The mast of an exercise machine is a flat-oval steel tube, 100 mm long by 50 mm wide in section, that leans back 13.6° along its long side. We need the piece that joins it to the frame, 4,000 a year. The mast is welded on at the centre. Below lies a flat steel seat with four M10 threads, 10 mm deep, at 68 mm in front of and behind the centre and 30 mm to each side; the beam under it is 100 mm wide. Button-head screws, 17.5 mm across the head, go in from above after the mast is welded. Cables rise through a 25 mm hole in the seat's centre. A user leaning back pulls with 500 N, 900 mm above the seat.

This is a flat plate, cut by laser from 6 mm S355. It measures 168 × 90 mm, which keeps it on the 100 mm beam and leaves 16 mm from each screw's centre to the end.

The pull makes 500 N × 0.9 m = 450 Nm. Tipping about the rear edge, the two front screws are 152 mm away and share 2,960 N. The leaning tube reaches 51.4 mm from the centre, so the screws pull 16.6 mm in front of it. If only the tube's 50 mm width resists, bending is 2,960 × 16.6 / (50 × 6²/6) = 164 MPa, well under 355 MPa.

The same spacing leaves about 18 mm between tube and screw head for the weld. With M10 × 16 screws, 6 mm of plate leaves 10 mm of thread, the seat's full depth. The screw holes are 11 mm, so the welded mast can still be lined up. A 25 mm centre hole passes the cables.

The part in CadQuery (millimetres):

```python
"""Mast foot."""

import cadquery as cq

FOOT_T = 6
MAST_BOLTS = [(x, y) for x in (-68, 68) for y in (-30, 30)]

thickness = FOOT_T
bolt_hole = 11

result = (
    cq.Workplane("XY")
    .rect(168, 90)
    .extrude(thickness)
    .edges("|Z")
    .fillet(10)
    .faces(">Z")
    .workplane(origin=(0, 0, 0))
    .hole(25)
    .pushPoints(MAST_BOLTS)
    .hole(bolt_hole)
)
```
